Tightening the nut on a skateboard's axle would drag the bearing cone behind it round and spoil its setting. This piece goes between them and must not turn. From the axle's centreline: the thread is 7.94 mm in diameter, with a flat 2.77 mm from the centre that begins 1.5 mm inboard of the cone's back face and runs to the axle's end. The cone is a 15 mm hexagon, and the 15 mm socket that turns it has to pass over this piece; the nut is 12.7 mm across flats. It sees the nut's clamping force and damp air, and 80,000 are needed each year.

A D-shaped hole on the axle's flat stops it from turning, with no tab to bend. The round part is 8.14 across and the flat lies 2.87 from the centre, which is 0.1 of play all round: enough to slide on over the thread, too little to turn past the flat.

The outside is a plain 14 mm circle, so the cone's socket clears it, while it still covers nearly all of the nut's face. It is 1.5 thick.

DC01 strip is soft enough to stamp cleanly, and one stroke of a compound die cuts hole and outline together. The narrowest web is 2.9 mm, nearly twice the thickness, and the corners of the D are rounded by 0.75 to spare the punch. Zinc plating keeps off rust.

CAD program (FreeCAD, mm):

```python
"""Keyed washer."""

import math

import FreeCAD as App
import Part
from FreeCAD import Vector

AXLE_D = 7.94
FLAT_DEPTH = 1.2
WASHER_D, WASHER_T, WASHER_PLAY = 14, 1.5, 0.1  # the cone's socket passes over it


def keyed_hole():
    radius = AXLE_D / 2 + WASHER_PLAY
    flat_x = AXLE_D / 2 - FLAT_DEPTH + WASHER_PLAY
    flat_y = math.sqrt(radius**2 - flat_x**2)
    start = Vector(flat_x, flat_y, 0)
    end = Vector(flat_x, -flat_y, 0)
    arc = Part.Arc(start, Vector(-radius, 0, 0), end).toShape()
    flat = Part.LineSegment(end, start).toShape()
    hole = Part.Face(Part.Wire([arc, flat])).extrude(Vector(0, 0, WASHER_T))
    upright = [e for e in hole.Edges if e.BoundBox.ZLength > WASHER_T / 2]
    return hole.makeFillet(WASHER_T / 2, upright)


washer = Part.makeCylinder(WASHER_D / 2, WASHER_T).cut(keyed_hole())

result = washer
Part.show(result)
```
